- Centres a NEMA 17 motor on a housing and keeps a ball bearing behind it from creeping out of its seat.
- Datum: the motor's mounting face, depths into the housing.
- Housing: 25 mm bore, 11 deep, then a 21 mm bearing seat.
- Bearing: 21 mm outside, near face at 10.8. Its inner ring is 14.7 mm across and turns at 2,000 rpm.
- Motor: pilot 22 mm across, 2 mm high. Its flange must sit flat on the housing.
- Inside, a drive 15 mm across turns and floats 0.3 mm off centre.
- Axial load is small; 300 a year.

Two fits have to share one axis: 24.98 mm outside for the housing and 22 mm inside for the motor's pilot. Turning both in one chucking gives that. The load is small, so 6061 will do.

The length is 10.75 mm. That leaves 0.05 mm to the bearing, so the motor's flange seats on the housing and not on the ring, yet the bearing can hardly move. The ring also ends 0.25 mm short of the housing's step, so the step never holds it off.

The bore is 19 mm. It touches only the bearing's outer ring, well outside the 14.7 mm inner one, and leaves 2 mm round the 15 mm drive before its float. The pilot's counterbore is 2.5 mm deep for a 2 mm pilot, so the pilot doesn't bottom.

The part in CadQuery (millimetres):

```python
"""Pilot ring. Centres the stroke motor by its NEMA 17 pilot, and keeps the support bearing on its shoulder. Origin: the inner end"""

import cadquery as cq

LEAD_IN = 0.3
SLIP = 0.02  # pilots
PILOT_D = 22
PILOT_H = 2
SUPPORT = (12, 21, 7, 14.7)  # 3801 bearing: bore, outside, width, inner ring
ABUTMENT_L = 0.8
SET_GAP = 0.5  # between the motor's pilot and the drive's hub, set with a feeler gauge
HUB_L = 4.5
DISC_T = 2.8
DISC_FLOAT = 0.2
HUB_DEPTH = PILOT_H + SET_GAP + HUB_L
CAM_DEPTH = HUB_DEPTH + DISC_T + DISC_FLOAT
SUPPORT_DEPTH = CAM_DEPTH + ABUTMENT_L + SUPPORT[2]
RING_D = 25
RING_BORE = 19
RING_PILOT = 2.5
RING_FLOAT = 0.05
RING_L = SUPPORT_DEPTH - SUPPORT[2] - RING_FLOAT

result = (
    cq.Workplane("XY")
    .circle((RING_D - SLIP) / 2)
    .extrude(RING_L)
    .faces("<Z")
    .edges()
    .chamfer(LEAD_IN)
    .faces(">Z")
    .workplane()
    .cboreHole(RING_BORE, PILOT_D, RING_PILOT)
    .faces(">Z")
    .edges(cq.selectors.RadiusNthSelector(0))
    .chamfer(LEAD_IN)
)
```
